- Closes a service port of a water pump, for drain or gauge; opened by hand tool a few times a year.
- Datum: the flat face of the port's boss, 33 mm across; depths inward.
- Port: a room 22.2 mm wide and 3.5 deep for an O-ring, its mouth opened to 23.6, then G 1/2 thread to a depth of 16.
- O-ring: 18 × 2.65 EPDM, to be squeezed 15 to 25%.
- Water to 70 °C, drinking water included, at 16 bar, 24 in test. That pushes the plug out with up to 930 N.
- 10,000 a year, two per pump.

Turned from 27 mm hexagon bar in 316, the plug needs no forging or casting, and the bar gives the spanner flats.

The O-ring sits on an 18 mm neck, 3.5 long. The port leaves 2.1 mm for the 2.65 cord, so the squeeze is 21%. The seal is radial and does not depend on how hard the plug is tightened.

The head must stop on the boss, not the thread on its last turn. So the plug ends at 14 mm, 2 short of the thread's end. That leaves 10.5 mm of thread, about five full turns once its end is chamfered, for at most 930 N.

The head's flat is 26.6 mm across and overlaps the 23.6 mouth by 1.5 all round, while the hexagon's corners, 31.2, stay within the boss. It is 9 high for a firm spanner grip. A 1.5 mm chamfer starts the thread.

The model, in OpenSCAD:

```openscad
// Plug.

$fn = 96;

G_HALF = 20.955;
PLUG_AF = 27;
PLUG_H = 9;
PLUG_L = 14;
PLUG_NECK = 18;
GLAND_H = 3.5;

chamfer = 1.5;
eps = 0.01;

// A hexagon on z = 0 whose corners are turned off at both ends.
module hexagon(flats, height) {
    r = flats / 2 - 0.2;
    corner = flats / 10;
    intersection() {
        cylinder(d = flats / cos(30), h = height, $fn = 6);
        rotate_extrude()
            polygon([
                [0, 0],
                [r, 0],
                [r + 2 * corner, corner],
                [r + 2 * corner, height - corner],
                [r, height],
                [0, height]
            ]);
    }
}

module neck() {
    translate([0, 0, -GLAND_H - eps])
        cylinder(d = PLUG_NECK, h = GLAND_H + 2 * eps);
}

module shank() {
    r = G_HALF / 2;
    rotate_extrude()
        polygon([
            [0, -PLUG_L],
            [r - chamfer, -PLUG_L],
            [r, -PLUG_L + chamfer],
            [r, -GLAND_H],
            [0, -GLAND_H]
        ]);
}

union() {
    hexagon(PLUG_AF, PLUG_H);
    neck();
    shank();
}
```
